Design the front bar that locks a trim router into its holder. The user takes it off with a hex key whenever the router comes out. One per machine, 100 a year.

The holder is a fork 20 mm thick and 90 mm wide overall, with a 71 mm bore. Its two arms end in flat faces 28 mm in front of the bore's axis, with a 58 mm opening between them. In each face is an M5 thread, 12 mm deep, 37.5 mm from the middle. Routers have barrels from 69 to 71 mm; a smaller one rests against the back of the bore.

Every barrel in that range must be gripped firmly without rocking, and the bar must never bottom on the arms. The cutter, 100 mm below the grip, pushes sideways with up to 100 N. Vibration and wood dust are normal.

To hold barrels of different sizes without rocking, the bar should touch on two separate lines, with the back of the bore as the third. So I mill a 71 mm saddle and relieve its middle 36 mm. What is left is a narrow land on each side, about 18 mm from the centre.

The saddle is placed so that the bar stands 4 mm off the arms on a 71 mm barrel. On a 69 mm one the gap works out at 1.8 mm, so the screws always pull on the barrel. The lands need some height, so the middle of the bar rises 4.5 mm toward the fork's opening, with its corners cut back to clear the arms.

The body is 90 x 16 x 20 mm in 6061-T6. Counterbores 8 mm deep sink the heads, and M5 x 20 screws then have 8 to 10 mm of thread in the arms. Behind the relief, 10.4 mm of metal is left. The front has a shallow sunk panel, 52 x 11 mm.

The model, in build123d:

```python
"""Clamp bar. The saddle is relieved in its middle, so a barrel is held on three lines. It stands 4 off the arms on a barrel of 71, and 1.8 on one of 69."""

import math
from build123d import *

M5_CLEAR = 5.5
END_CBORE_D = 10
CLAMP_W, CLAMP_D, CLAMP_T, CLAMP_BORE, CLAMP_MOUTH, CLAMP_AXIS = 90, 83, 20, 71, 58, 55
CLAMP_BAR_X = 37.5
BAR_T = 16
BAR_GAP = 4
BAR_HORN = 4.5
BAR_HORN_R = 5
BAR_CBORE = 8
BAR_AXIS = CLAMP_D - CLAMP_AXIS + BAR_GAP
BAR_RELIEF_W, BAR_RELIEF_R = 36, 30
BAR_RELIEF_AXIS = BAR_AXIS - math.sqrt(CLAMP_BORE ** 2 - BAR_RELIEF_W ** 2) / 2 + math.sqrt(BAR_RELIEF_R ** 2 - BAR_RELIEF_W ** 2 / 4)
BAR_PANEL, BAR_PANEL_R, BAR_PANEL_DEPTH = (52, 11), 3.5, 1

with BuildPart() as part:
    with BuildSketch():
        Rectangle(CLAMP_W, BAR_T, align=(Align.CENTER, Align.MAX))
        Rectangle(CLAMP_MOUTH, BAR_HORN, align=(Align.CENTER, Align.MIN))
        with Locations(*[(s * CLAMP_MOUTH / 2, BAR_HORN_R) for s in (-1, 1)]):
            Circle(BAR_HORN_R, mode=Mode.SUBTRACT)
        with Locations((0, BAR_AXIS)):
            Circle(CLAMP_BORE / 2, mode=Mode.SUBTRACT)
        with Locations((0, BAR_RELIEF_AXIS)):
            Circle(BAR_RELIEF_R, mode=Mode.SUBTRACT)
    extrude(amount=CLAMP_T)
    front = Plane((0, -BAR_T, CLAMP_T / 2), x_dir=(1, 0, 0), z_dir=(0, -1, 0))
    with Locations(front), Locations((-CLAMP_BAR_X, 0), (CLAMP_BAR_X, 0)):
        CounterBoreHole(M5_CLEAR / 2, END_CBORE_D / 2, BAR_CBORE)
    with BuildSketch(front):
        RectangleRounded(*BAR_PANEL, BAR_PANEL_R)
    extrude(amount=-BAR_PANEL_DEPTH, mode=Mode.SUBTRACT)

result = part.part
```
